Background: one axle on each side of a belt-driven robot slides to tighten the belt, and is then clamped to the hull's wall. This part is the inner half of that clamp. Datum: the axle's centre.

- Wall: aluminium, 3 mm, slotted so that the housing can shift 3 mm in all.
- Housing, outside the wall: an 8 mm flange, 98 mm across, with six 6.6 mm holes at (±37, ±20) and (±42, 0). Its 70 mm spigot stands 3 mm out of the wall's inner face.
- A pulley's guide disc, 68 mm across, turns just inside the spigot's end.
- The belt's edge runs 7 mm from the wall's inner face.
- The hull's floor is 39 mm below the axle.
- The clamp must hold a belt pull of 3.1 kN. Once the belt is on, no spanner reaches the inside.
- Number needed: 40 a year.

Nobody can hold six loose nuts behind a belt, so I put all six threads in one plate that moves with the housing. It is laser-cut mild steel, drilled and tapped M6, and zinc plated. The belt leaves 7 mm, and 5 mm of steel gives a useful M6 thread where aluminium would be marginal.

A 70.3 mm bore hangs on the spigot's last 3 mm, so the plate stays in place while the screws are started, and the pulley's disc turns inside it with about 1 mm to spare.

The outline is the flange's 98 mm circle, cut off 26 mm below the axle to clear the hull's floor, which leaves the bore open at the bottom. The top is cut at 41. At 6 kN a screw and a friction of 0.1 on two faces the clamp holds 6 x 6 x 0.1 x 2 = 7.2 kN, against 3.1.

The model, in CadQuery:

```python
"""Nut plate. Hangs on the belted housing's spigot; the side plate is clamped between the two."""

import cadquery as cq

PLATE_T = 5
SPIGOT_HOLE = 70.3
HOUSING_FLANGE_D = 98
TIE_HOLES, CASE_HOLES = [(x, y) for x in (-37, 37) for y in (-20, 20)], [(-42, 0), (42, 0)]
HOUSING_HOLES = TIE_HOLES + CASE_HOLES
NUT_PLATE_TOP = 41
LEG_W = 52

band = (
    cq.Workplane("XY", origin=(0, -LEG_W / 2, 0))
    .box(2 * HOUSING_FLANGE_D, LEG_W / 2 + NUT_PLATE_TOP, PLATE_T, centered=(True, False, False))
)

plate = (
    cq.Workplane("XY")
    .circle(HOUSING_FLANGE_D / 2)
    .circle(SPIGOT_HOLE / 2)
    .extrude(PLATE_T)
    .intersect(band)
    .faces(">Z")
    .workplane(origin=(0, 0, 0))
    .pushPoints(HOUSING_HOLES)
    .hole(6)
)

result = plate
```
